The nut of a lifting screw must not carry side loads, so its block runs on two guide wheels, each in a fixed track. Datum: z = 0 on the screw's axis, y outward along it from the robot's middle.

- Guide a wheel 25.95 mm in diameter and 8.9 mm wide on its tread, with up to 0.1 mm of vertical play.
- The wheel's centre travels from y = 71 to 112.6 at z = 0.
- Stop the wheel at y = 112.6 if the controls fail, with 2.3 kN outward.
- Hold the wheel down and up against 150 N anywhere on its way.
- Offer a flat side to the wheel's 32 mm flange.
- Let the wheel's 18 mm screw head pass on the far side.
- Stand on a deck at z = −28, screwed from below.
- Stay under a beam that comes down to z = 41 at its lower hard stop.
- Make 3,200 a year.

One slot can do three jobs. Its two sides hold the wheel down and up, and its round end is the emergency stop. I mill a 26 mm slot, open at y = 62, into a piece of bright C45 flat bar 10 mm thick. The slot's end is centred at y = 112.6, so the wheel meets a matching curve with 12.4 mm of steel behind it.

The slot gives the wheel 0.05 mm of play and passes the 18 mm screw head. The bar's drawn side serves the flange as it is.

The lip above the slot is 9 mm thick. With 150 N at the inner end of the travel, about 42 mm from the root, it sees 6.3 N m on 135 mm³, or 47 MPa. Below the slot there is 15 mm, because one of the two M5 threads enters there to 12.4 mm with its drill point. The other is at y = 128, in the solid end. The piece is 76 mm long and its top is at z = 22.

The part in FreeCAD (millimetres):

```python
"""Guide track. A fork drawn in y and z about the screw's axis. It holds a guide wheel down and up, and its root is the lift's upper stop."""

import math
import FreeCAD as App
import Part
from FreeCAD import Vector

STROKE = 60
DECK_Z = 131
DECK_T = 8
DECK_TOP = DECK_Z + DECK_T
LIFT_Z = 167
SEAT_Y = 222
LINK_L = 160
LOW_ANGLE = 20
LINK_RISE = LINK_L * math.sin(math.radians(LOW_ANGLE)) + STROKE
OVERRUN = 2  # from each limit switch to its hard stop
STOP_Y = SEAT_Y - math.sqrt(LINK_L**2 - (LINK_RISE + OVERRUN) ** 2)
ROLLER_D = 26
GUIDE_T, GUIDE_H, GUIDE_Y0, GUIDE_Y1, GUIDE_SCREW_YS = 10, 50, 62, 138, (80, 128)
PITCH = {3: 0.5, 4: 0.7, 5: 0.8, 6: 1, 8: 1.25, 10: 1.5}
Y = Vector(0, 1, 0)


def bore(shape, d, depth, place):
    return shape.cut(Part.makeCylinder(d / 2, depth, place, Y))


def tapped(shape, d, depth, place):
    """A blind thread, drilled three pitches deeper."""
    shape = bore(shape, d, depth, place)
    return bore(shape, round(d - PITCH[d] + 0.01, 1), depth + 3 * PITCH[d], place)


foot = DECK_TOP - LIFT_Z
r = ROLLER_D / 2
z0 = -GUIDE_T / 2
outline = Part.makePolygon([
    Vector(STOP_Y, r, z0),
    Vector(GUIDE_Y0, r, z0),
    Vector(GUIDE_Y0, foot + GUIDE_H, z0),
    Vector(GUIDE_Y1, foot + GUIDE_H, z0),
    Vector(GUIDE_Y1, foot, z0),
    Vector(GUIDE_Y0, foot, z0),
    Vector(GUIDE_Y0, -r, z0),
    Vector(STOP_Y, -r, z0),
])
root = Part.Arc(Vector(STOP_Y, -r, z0), Vector(STOP_Y + r, 0, z0), Vector(STOP_Y, r, z0))
profile = Part.Face(Part.Wire(outline.Edges + [root.toShape()]))
track = profile.extrude(Vector(0, 0, GUIDE_T))
for y in GUIDE_SCREW_YS:
    track = tapped(track, 5, 10, Vector(y, foot, 0))

result = track
Part.show(result)
```
